A slope mower's track tension is set through a window in the outer wall of each track frame, and this part closes that window against mud and stones. Take the centre of four M6 threads, 222 mm apart lengthwise and 70 mm in height, as the datum: the window is 196 × 76 mm, centred 2 mm below it, and a raised strip, fillet-welded to the wall, begins 48 mm below it. Above, the wall bends over into a roof that falls toward the front: its flat ends 54 mm above the datum, but only 39 mm above it at 125 mm forward. It comes off with a spanner in the field, carries no load beyond knocks, and 120 a year are needed.

A flat plate is enough, since the wall is flat round the window and the screws, and nothing pushes on it but debris. At the upper front corner the plate runs up to 4 mm out over the bend, which leaves a gap under that corner but none at the window. I make it 250 × 86 mm from 3 mm S235, laser-cut with its four holes in the same pass and then painted. At that thickness it can do without a folded edge, which would catch mud.

The height is the tight dimension. A fillet weld of 3 mm throat along the raised strip's upper edge stands 4.2 mm up the wall. A cover 92 mm high would end 2 mm above the strip, ride on the weld and gape. At 86 mm the lower edge sits 5 mm above the strip, which clears the weld by 0.8 mm, and the cover still overlaps the window by 3 mm below and 7 mm above. Lengthwise there is room, so it overlaps by 27 mm at each end, where the screws are. The holes are 6.6 mm for M6, which lets the cover go back on when threads and plate are slightly out. Corners of 5 mm radius are kinder to hands. The plate is symmetric, so it can't be fitted the wrong way round.

The part in CadQuery (millimetres):

```python
"""Access cover."""

import cadquery as cq

CLEAR = {3: 3.4, 4: 4.5, 5: 5.5, 6: 6.6, 8: 9, 10: 11, 12: 13.5, 14: 15.5, 16: 17.5, 20: 22}  # clearance holes
COVER_T = 3  # lids, covers and straps
ACCESS_COVER = (250, 86)  # its lower edge clears the weld of the strip below
ACCESS_SCREWS = (222, 70)


def make_access_cover():
    return (
        cq.Workplane("XY")
        .rect(*ACCESS_COVER)
        .extrude(COVER_T)
        .edges("|Z")
        .fillet(5)
        .faces(">Z")
        .workplane(origin=(0, 0, COVER_T))
        .rarray(*ACCESS_SCREWS, 2, 2)
        .hole(CLEAR[6])
    )


result = make_access_cover()
```
